Please design the seal between the deck of a benchtop protein transfer instrument and the liquid chamber below it. It keeps gas and mist out of the housing.

Take the centre of the chamber's mouth as datum. The flange round the mouth is 153 x 41 mm, and the opening lies within 129.2 x 30.6 mm. The chamber is made of two halves that meet on the long centre line. The ends of their 2 mm sealing cord come up there, 67.3 mm to each side.

A level rib on the deck comes down toward the flange. It is 1.5 mm wide, measures 136 x 36.5 mm over its outside, and stops 2.5 to 2.65 mm above the flange. Inside it, a collar of about 125 x 20 mm enters the mouth.

The deck is fixed in the shell and the gasket is glued to its rib; then the whole top is lowered over the chamber and screwed down by hand. The air below is damp and salty, and the buffer reaches 65 °C. Each instrument has two chambers, so we need 4,000 a year.

A rib, a two-part flange and hand assembly call for a seal that is soft and forgiving. I use closed-cell silicone sponge: it stands the warm, salty mist, and it gives way over the small step where the chamber halves meet. A flat ring can be die-cut from sheet.

The sheet is 4 mm thick. The rib squeezes it to between 2.5 and 2.65 mm, which is 34 to 38%.

The hole is 129.5 x 30.6 mm, so the ring doesn't hang into the opening and the collar passes with about 2 mm at each end. The outside is 142 x 41 mm, as deep as the flange. That leaves a ring 5.2 mm wide along the long sides and 6.25 mm at the ends. Silicone adhesive holds the ring centred on the rib, which lands at least 1.4 mm inside either edge, so it can't slip off.

At both ends the rib presses right above the cord, so the gasket also closes the top of the joint between the halves.

The part in OpenSCAD (millimetres):

```openscad
// Mouth gasket. Keeps gas and mist out of the housing. Closed-cell silicone sponge, drawn before the deck's rib squeezes it

$fn = 96;

SEAL_RIB = [136, 36.5];
MOUTH_Z = 20.5;
HEAD_Z = 15.3;
GASKET_T = 4;
eps = 0.01;

// A centred rectangle with round corners.
module pad(width, height, radius) {
    offset(r = radius)
        square([width - 2 * radius, height - 2 * radius], center = true);
}

difference() {
    linear_extrude(GASKET_T)
        pad(SEAL_RIB[0] + 6, 2 * MOUTH_Z, 4);
    translate([0, 0, -eps])
        linear_extrude(GASKET_T + 2 * eps)
            pad(SEAL_RIB[0] - 6.5, 2 * HEAD_Z, 1);
}
```
